We need the front half of a hollow toy forearm, bulky in looks, white, 100,000 a year. It joins an upper arm to a hand that the child turns by the wrist.

Measure from the centre of its top, z up along the forearm's axis, x outward, in mm. The rear half meets it on the plane through that axis.

The upper arm enters from above with a 20.6 mm spigot, which has a 24.6 mm collar from z −2.2 to −3.8, ends at z −16 and has a cross hole at z −9.8 for a pillar. It must not turn or pull out.

The hand's 18 mm journal enters from below at z −73.7. Above that come a 23 mm flange, z −71.2 to −68.3, and an O-ring of 1.5 mm cord on a 15.6 mm seat, centred at z −66.9. It should turn all round with about 0.05 N m of friction.

A 3 mm cord comes up from below on the outer side, at about x 35, and ends inside near z −50.

The forearm has to trap two round ends, so it is split along its axis and screwed shut on them. ABS, injection moulded with a 1.8 mm wall, gives the bulk without the weight.

The top wall has half of a 20.6 mm bore that clamps the spigot, with the collar caught beneath it. One screw boss stands at z −9.8 and passes through the spigot's cross hole, so the same screw closes the cuff and locks it against turning. Two more bosses at x ±24, z −62 close the lower end. This half takes the threads, which keeps the screw heads at the back.

At the wrist the end wall has an 18.4 mm hole that holds the flange in. A rib behind the flange is bored 17.9 mm and squeezes the O-ring's cord from 1.5 to 1.15 mm for the friction.

The body is about 66 mm across. A round drum on the outer side, out to x 39, gives the cord an underside to enter by, through a 3.2 mm notch. The notch leaves the cord 0.2 mm of play and doesn't hold it, so a tug would draw a plain end out. Before the halves are closed, the cord's end therefore gets an overhand knot, about 9 mm thick, which lies inside the drum and can't pass the notch. The knot takes up about 30 mm of cord, which is cut longer by that much. The inner side has a matching drum. A 0.6 mm deep zigzag groove decorates the front.

CAD program (CadQuery, mm):

```python
"""Left forearm front."""

import math
import cadquery as cq

WALL = 1.8
DRAFT = 1.0
PIN_DRAFT = 0.8
REACH = 50  # ribs and bosses run this far, until they meet the wall
SCREW = 2.6  # pan-head tapping screws
SPIGOT = 1.2  # a boss enters the socket of its mate
LEAD_IN = 0.4  # chamfer of spigots
SWIVEL_SEAT = 17.9
CUFF_BORE = 20.6  # the forearm's halves are screwed shut on the spigot
FOREARM = [(0, 0.8), (15.5, -0.1), (17, -2.2), (21.5, -5.5, 4), (24.3, -11.6), (26.8, -12.4, 1), (32, -33, 60), (32.8, -58, 60), (31, -73.7, 2), (0, -77)]
SIDE_BOSS = [(0, 24), (12.3, 24), (11.3, 37.2, 2), (7.6, 37.8), (7.3, 38.8), (0, 39.1)]
SIDE_BOSS_Z = -46
FOREARM_SCREWS = [((0, -9.8), 2), ((-24, -62), 0), ((24, -62), 0)]
ZIGZAG = [(-11.5, -13), (-13.5, -31.5), (8.5, -41), (7.5, -70)]
CORD_D = 3  # a knot in its end, inside the drum, keeps it from slipping out through the notch
WRIST_Z = -73.7


def grown(points, by):
    """A polygon (u, v, corner radius) with its sides moved outward."""
    turn = math.copysign(1, sum(a[0] * b[1] - a[1] * b[0] for a, b in zip(points, [*points[1:], points[0]])))
    out = []
    for a, p, b in zip([points[-1], *points], points, [*points[1:], points[0]]):
        e = cq.Vector(p[0] - a[0], p[1] - a[1]).normalized()
        f = cq.Vector(b[0] - p[0], b[1] - p[1]).normalized()
        move = cq.Vector(e.y + f.y, -e.x - f.x) * (turn * by / (1 + e.dot(f)))
        radius = max(p[2] + by * math.copysign(1, turn * e.cross(f).z), 0.3) if len(p) > 2 and p[2] else 0
        out.append((p[0] + move.x, p[1] + move.y, radius))
    return out


def contour(workplane, points):
    """The wire of a polygon (u, v, corner radius), drawn on the workplane."""
    corners = []
    for a, p, b in zip([points[-1], *points], points, [*points[1:], points[0]]):
        c = cq.Vector(p[0], p[1])
        if len(p) < 3 or not p[2]:
            corners.append([c])
            continue
        e, f = cq.Vector(a[0], a[1]) - c, cq.Vector(b[0], b[1]) - c
        half = e.getAngle(f) / 2
        cut = min(p[2] / math.tan(half), 0.48 * e.Length, 0.48 * f.Length)
        radius = cut * math.tan(half)
        e, f = e.normalized(), f.normalized()
        corners.append([c + e * cut, c + (e + f).normalized() * (radius / math.sin(half) - radius), c + f * cut])
    start = corners[0][-1]
    workplane = workplane.moveTo(start.x, start.y)
    for corner in [*corners[1:], corners[0]]:
        workplane = workplane.lineTo(corner[0].x, corner[0].y)
        if len(corner) > 1:
            workplane = workplane.threePointArc(corner[1], corner[2])
    return workplane.close()


def prism(points, h0, h1, draft=DRAFT):
    """A polygon at height h0 in front of the parting, extruded to h1; it narrows by the draft on the way (widens, if that is negative)."""
    low = contour(cq.Workplane("XZ").workplane(offset=h0), points)
    high = grown(points, -abs(h1 - h0) * math.tan(math.radians(draft)))
    return contour(low.workplane(offset=h1 - h0), high).loft(ruled=True)


def turned(profile, origin=(0, 0, 0), axis=(0, 0, 1), start=(0, 1, 0)):
    """A profile (radius, height, corner radius) revolved about an axis; it begins toward start."""
    plane = cq.Plane(origin, start, cq.Vector(start).cross(cq.Vector(axis)))
    return contour(cq.Workplane(plane), profile).revolve(360, (0, 0), (0, 1))


def sunk(profile, inset):
    """A profile that begins and ends on its axis, with its skin moved inward."""
    if not inset:
        return profile
    whole = [*profile[1:-1], *((-p[0], *p[1:]) for p in profile[-2:0:-1])]
    moved = grown(whole, -inset)[: len(profile) - 2]
    way = math.copysign(inset, profile[-1][1] - profile[0][1])
    return [(0, profile[0][1] + way), *moved, (0, profile[-1][1] - way)]


def box_line(u0, v0, u1, v1):
    return [(u0, v0), (u1, v0), (u1, v1), (u0, v1)]


def rod(a, b, d):
    a, b = cq.Vector(a), cq.Vector(b)
    return cq.Workplane(cq.Plane(a, (0, 1, 0), b - a)).circle(d / 2).extrude((b - a).Length)


def screw_boss(at, tip, d=SCREW):
    """A chamfered tube from the wall to its tip, cored as deep as a pin can be."""
    slope, depth = math.tan(math.radians(PIN_DRAFT)), 6.5 * d
    profile = [
        (0, tip + depth),
        (0.4 * d - depth * slope, tip + depth),
        (0.4 * d, tip),
        (d - LEAD_IN, tip),
        (d + LEAD_IN * slope, tip + LEAD_IN),
        (d + (REACH - tip) * slope, REACH),
        (0, REACH),
    ]
    return turned(profile, (at[0], 0, at[1]), (0, -1, 0), (1, 0, 0))


def forearm_skin(inset=0.0):
    """A skin ends on its parting; a room reaches a little past it."""
    front = cq.Workplane("XY").box(200, 100, 300, centered=(True, False, True)).translate((0, -100 + (0.5 if inset else 0), 0))
    body = turned(sunk(FOREARM, inset)).intersect(front)
    body = body.intersect(prism(box_line(-40, WRIST_Z + inset, 40, 10), -1, 40, PIN_DRAFT))
    for x in (1, -1):
        body = body.union(turned(sunk(SIDE_BOSS, inset), (0, 0, SIDE_BOSS_Z), (x, 0, 0)).intersect(front))
    return body


# The rib in which its O-ring rubs
inside = prism(box_line(-14, WRIST_Z + 5.75, 14, WRIST_Z + 7.75), 0, REACH, -PIN_DRAFT)
inside = inside.cut(rod((0, 0, WRIST_Z), (0, 0, WRIST_Z + 12), SWIVEL_SEAT))
for at, level in FOREARM_SCREWS:
    inside = inside.union(screw_boss(at, level - SPIGOT))

# A half shell: the skin less its room, in which the ribs and bosses are left standing
spigots = inside.intersect(cq.Workplane("XY").box(200, 10, 300, centered=(True, False, True)))
forearm = forearm_skin().cut(forearm_skin(WALL).cut(inside)).union(spigots)

# Three short ribs on the cuff: one in front and one on each seam
section = [(20, -4.9), (23, -5.2, 1), (26, -12.6), (23.4, -12.6)]
for x in (1, -1):
    forearm = forearm.union(prism([(x * r, z, *corner) for r, z, *corner in section], 0, 2.2))
front_rib = contour(cq.Workplane("YZ").workplane(offset=-3), [(-r, z, *corner) for r, z, *corner in section]).extrude(6)
forearm = forearm.union(front_rib.intersect(prism(box_line(-2.4, -15, 2.4, -3), 18, 28, 2)))

# The zigzag groove
left, right = grown([*ZIGZAG, (40, -40)], 0.8)[:-1], grown([*ZIGZAG, (40, -40)], -0.8)[:-1]
line = [
    (left[0][0], ZIGZAG[0][1]),
    *left[1:-1],
    (ZIGZAG[-1][0] - 0.8, ZIGZAG[-1][1]),
    (ZIGZAG[-1][0] + 0.8, ZIGZAG[-1][1]),
    *right[-2:0:-1],
    (left[0][0] + 1.6, ZIGZAG[0][1]),
]
forearm = forearm.cut(prism(line, 15, 36, -PIN_DRAFT).cut(turned(sunk(FOREARM, 0.6))))

# Notches for the cuff, the wrist and the cord
forearm = (
    forearm.cut(rod((0, 0, 2), (0, 0, -3), CUFF_BORE))
    .cut(rod((0, 0, WRIST_Z - 2), (0, 0, WRIST_Z + 3), 18.4))
    .cut(rod((34.5, 0, SIDE_BOSS_Z - 8), (35.5, 0, SIDE_BOSS_Z - 16), CORD_D + 0.2))
)

result = forearm
```
